Five screened leads rise inside a robot's bottom cover, four from a circuit board and one from a push button, and something must take their pull and earth their screens. Take the cover's centre as x and y zero, and the tops of its pillars as z zero.

Two M3 pillars stand at (-25, 53) and (37, 53). The board's near edge is at y = 38. The leads run upright past a plane at y = 41, on the board's side of it. Metal clips hold them at z = 74: leads of 4 mm at x = -35, -18, -1 and 39, and one of 8 mm at x = 20. Each clip's M3 screw sits 5.5 mm beyond the lead's skin, toward +x.

The whole must pass a round opening of 172 mm with the cover. When the cover is opened, it hangs on the 8 mm lead, about 10 N. It is dry inside. 200 a year.

A single angle does both jobs: its foot goes on the pillars and its upright carries the clips. I cut it from 1.9 mm galvanised sheet and bend it once. The zinc conducts, so the clips earth the screens without a bare patch in paint, and 1.9 mm gives an M3 thread nearly four turns.

The upright's face is at y = 41, 3 mm clear of the board, and is 82 high, so there are 8 mm above the screws. The foot reaches to y = 60, with two 3.4 mm holes. From x = -42 to 54 the upright takes all five clips, and the farthest corner is 81 mm from the centre, inside the opening's 86.

The load hardly matters. Hung on one lead, the cover tips until its weight is under the clip, and the pull then passes near the cover's middle, some 53 mm from the pillars: 530 N mm. If 20 mm of the foot at one pillar, less the hole, took it all, that would be 53 MPa, and such sheet yields at 140 or more.

The part in CadQuery (millimetres):

```python
"""Harness bracket."""

import cadquery as cq

CLEAR = {3: 3.4, 4: 4.5, 5: 5.5, 6: 6.6}
BRACKET_X, BRACKET_Y, BRACKET_H, BRACKET_PILLARS = (-42, 54), (41, 60), 82, [(-25, 53), (37, 53)]  # holds the leads above the board
CLIP_EYE = 5.5
LEAD_D = 4
TRUNK_D = 8
BRACKET_CLIPS, BRACKET_CLIP_Z = [(LEAD_D, -1), (LEAD_D, 39), (LEAD_D, -18), (TRUNK_D, 20), (LEAD_D, -35)], 74  # cable and place: three encoders, trunk, button
RACK_T = 1.9
RACK_R = 6


def clip_eye(d):
    """From the middle of a cable to the screw of its clip."""
    return d / 2 + CLIP_EYE


BRACKET_HOLES = [(x + clip_eye(d), BRACKET_CLIP_Z) for d, x in BRACKET_CLIPS]


def make_harness_bracket():
    """An angle of 1.9 mm galvanised sheet: its foot is screwed to two pillars of the bottom cover, its upright takes the clips."""
    face, toe = BRACKET_Y
    bracket = (
        cq.Workplane("YZ", origin=(BRACKET_X[0], 0, 0))
        .moveTo(toe, 0)
        .lineTo(toe, RACK_T)
        .lineTo(face + 2 * RACK_T, RACK_T)
        .tangentArcPoint((face + RACK_T, 2 * RACK_T), relative=False)
        .lineTo(face + RACK_T, BRACKET_H)
        .lineTo(face, BRACKET_H)
        .lineTo(face, 2 * RACK_T)
        .tangentArcPoint((face + 2 * RACK_T, 0), relative=False)
        .close()
        .extrude(BRACKET_X[1] - BRACKET_X[0])
        .edges("(|Y and >Z) or (|Z and >Y)")
        .fillet(RACK_R / 2)
    )
    pillar_holes = cq.Workplane("XY").pushPoints(BRACKET_PILLARS).circle(CLEAR[3] / 2).extrude(RACK_T)
    clip_holes = cq.Workplane("XZ", origin=(0, face, 0)).pushPoints(BRACKET_HOLES).circle(3 / 2).extrude(-RACK_T)
    return bracket.cut(pillar_holes).cut(clip_holes)


result = make_harness_bracket()
```
